Four upright profiles form the frame of a robot's body. This part ties their tops together and holds the caps of two side columns. One per robot, 300 a year.

Datum: the body's axis, with y to the rear; the profiles end at one height.
- Profiles: 20 × 20 mm, M5 threads in their ends, at (±135.4, ±59.6).
- Column caps: M4 screws from above at (±165, ±12). The shells leave openings 48 mm wide, centred on y 0, to reach them.
- Shells: inner faces at x ±147 at y 0, drawing in to ±144.4 at y ±100. Door jambs on them begin at y 99.7 and reach in to x ±135.
- A 70 mm pipe rises at (0, 0) and a 50 mm pipe at (−61, 85). Both shift slightly with the tank below. A hand from the rear, with an upright screwdriver, must reach four screws on the tank's lid, at (±40, ±40).
- Cable trunks rise on both sides at x ±112, over y −31 to 29.
- An antenna with an M6 stud stands in front of the pipes.
- A person may push the body's top with 100 N.

Access decides the shape. A closed plate with two pipe holes would keep hand and screwdriver from the lid's screws, so this one is a U, open to the rear. The notch is 184 mm wide and starts at y −50. That leaves 15 mm in front of the large pipe and 6 mm beside the small one.

The main plate is 286 × 200 mm. Its front bar and two 51 mm arms link all four profiles. Ears 44 mm wide run out to x ±178 and carry the caps' screws, with 2 mm to spare on each side in the shells' openings.

I laser cut it flat from 4 mm aluminium 5052. Four millimetres give the M4 threads one diameter of depth and also take the antenna's M6. A slot of 16 × 76 mm in each arm passes the cables, with 12 mm of metal left beside the notch. The profiles' screws have 5.5 mm clearance holes, which take up small errors in the frame.

The part in CadQuery (millimetres):

```python
"""Top plate."""

import math

import cadquery as cq

WALL = 3
DRAFT = 1.5
BODY_W = 300
CAP_SCREW_X = 165
CAP_SCREW_Y = 12
PLATE_T = 4
TOP_WAY_X = 112
TRUNK_SLOT = (16, 76, 7)
PROFILE = 20
UPRIGHT_Y = 60
TOP_PLATE = (286, 200, 14)
TOP_NOTCH = (92, -50)
EAR = (356, 44, 6)
ANTENNA_AT = (-70, -76)
CLEAR = {3: 3.4, 4: 4.5, 5: 5.5, 6: 6.6}  # clearance holes by thread
CORNERS = ((1, 1), (-1, 1), (-1, -1), (1, -1))


def four(x, y):
    return [(sx * x, sy * y) for sx, sy in CORNERS]


def pair(x, y):
    return [(x, y), (-x, y)]


INSET = WALL + PROFILE / 2
LEAN = math.radians(DRAFT)
UPRIGHT_HOLES = four(  # they follow the shells' draft
    BODY_W / 2 - INSET * math.cos(LEAN) - UPRIGHT_Y * math.sin(LEAN),
    UPRIGHT_Y * math.cos(LEAN) - INSET * math.sin(LEAN),
)
CAP_HOLES = four(CAP_SCREW_X, CAP_SCREW_Y)


def slab(outline, at=(0, 0)):
    """A rectangle (width, length, corner radius) as thick as the plate."""
    width, length, radius = outline
    return (
        cq.Workplane("XY")
        .box(width, length, PLATE_T, centered=(True, True, False))
        .edges("|Z")
        .fillet(radius)
        .translate((at[0], at[1], 0))
    )


TOP_TAPS = {4: CAP_HOLES, 6: [ANTENNA_AT]}

notch = slab(
    (2 * TOP_NOTCH[0], TOP_PLATE[1], TOP_PLATE[2]),
    (0, TOP_NOTCH[1] + TOP_PLATE[1] / 2),
)
plate = slab(TOP_PLATE).union(slab(EAR)).cut(notch)

for place in pair(TOP_WAY_X, 0):
    plate = plate.cut(slab(TRUNK_SLOT, place))

plate = (
    plate.faces(">Z")
    .workplane(origin=(0, 0, PLATE_T))
    .pushPoints(UPRIGHT_HOLES)
    .hole(CLEAR[5])
)
for thread, points in TOP_TAPS.items():
    plate = (
        plate.faces(">Z")
        .workplane(origin=(0, 0, PLATE_T))
        .pushPoints(points)
        .hole(thread)
    )

result = plate
```
